A 150 mm plywood paper table turns on this upright axle at about 14 rpm. Heights are from the top face of the upper bush, which carries the table's weight.

1. Two nylon bushes have 3.1 mm bores. They lie between 0 and -26 mm, 11 mm long each, with their outer faces at those two heights.
2. A plastic pulley's hub starts at 0.8 mm and ends at 20.5 mm. Its bore is 2.97 mm up to a height of 12.8 mm; above that it widens from 3.03 to 3.3 mm.
3. The table lies on the pulley, up to 24.5 mm, with a 2.9 mm hole. Paper covers it, so nothing may stand above it.
4. A plastic collar, 3.5 mm high with a 1.92 mm bore, keeps the axle from lifting out. It goes on and off by hand from below and leaves 1 mm of play.
5. A hand may press 5 N on the table, 74 mm from the axis.
6. Indoors; 20,000 a year.

5 N at 74 mm bends the axle with 370 N·mm where it enters the upper bush. A 3 mm journal has a modulus of 2.65 mm³, so the stress is 140 MPa. A 2 mm one would see 370/0.785 = 471 MPa, and let the rim sag far more. The steel is quenched and tempered, so a heavier push doesn't leave the table crooked.

A flange 6 mm across and 0.8 mm thick does two jobs: its underside runs on the upper bush, and its top stops the pulley. It uses about 3.2 mm of 3 mm wire, so it is headed in one blow, where turning would cut the whole 55 mm down from 6 mm bar.

Above the flange the axle is knurled (straight, pitch 0.3 mm, crests 0.1 mm over the blank) to hold pulley and table, and it ends 0.5 mm below the table's top. Below, it steps down to a plain 2 mm tip, 4 mm long. The shoulder stops the collar 1 mm short of the lower bush.

The part in build123d (millimetres):

```python
"""Axle. From below: the collar's end, the journal, the thrust flange, and the seat of pulley and table, whose knurl is drawn as its plain blank.

Z runs up from the axle's lower end; the upper bush's top face, the brief's zero, is at z = 31. The constants in _Z are heights above the bench.
"""

from build123d import *

DECK_T = 4
STRIP_W = 20
BLOCK_L = 40
ROD_D, ROD_CHAMFER, ROD_FILLET, ROD_SUNK = 2, 0.3, 0.2, 0.5
JOURNAL_D = 3  # in the bushes, and the knurl's blank in pulley and table
STEP_L = 0.5
FLANGE_T = 0.8
AXLE_FLANGE_D = 6
TIP_L = 4
COLLAR_PLAY = 1
BUSH_FLANGE_T = 1
TABLE_T = 4
TABLE_Z = 65.5
DECK_Z = BLOCK_L
DECK_TOP = DECK_Z + DECK_T
THRUST_Z = DECK_TOP + BUSH_FLANGE_T
AXLE_SHOULDER_Z = DECK_Z - STRIP_W - BUSH_FLANGE_T - COLLAR_PLAY
AXLE_Z = AXLE_SHOULDER_Z - TIP_L


def headed(*steps):
    """A rod of (diameter, upper end) steps from z = 0. A slight step is a cone, a shoulder has a radius at its root, and both ends are chamfered."""
    side, roots = [(steps[0][0] / 2, 0)], []
    for (below, z), (above, _) in zip(steps, steps[1:]):
        slight = abs(above - below) < 2 * ROD_FILLET
        side += [(below / 2, z), (above / 2, z + slight * STEP_L)]
        roots += [] if slight else [(min(below, above) / 2, z)]
    side.append((steps[-1][0] / 2, steps[-1][1]))
    with BuildPart() as pin:
        with BuildSketch(Plane.XZ) as section:
            Polygon((0, 0), *side, (0, side[-1][1]), align=None)
            fillet([section.vertices().sort_by_distance(at)[0] for at in roots], ROD_FILLET)
            chamfer([section.vertices().sort_by_distance(at)[0] for at in (side[0], side[-1])], ROD_CHAMFER)
        revolve(axis=Axis.Z)
    return pin.part


thrust = THRUST_Z - AXLE_Z

result = headed((ROD_D, TIP_L), (JOURNAL_D, thrust), (AXLE_FLANGE_D, thrust + FLANGE_T), (JOURNAL_D, TABLE_Z + TABLE_T - ROD_SUNK - AXLE_Z))
```
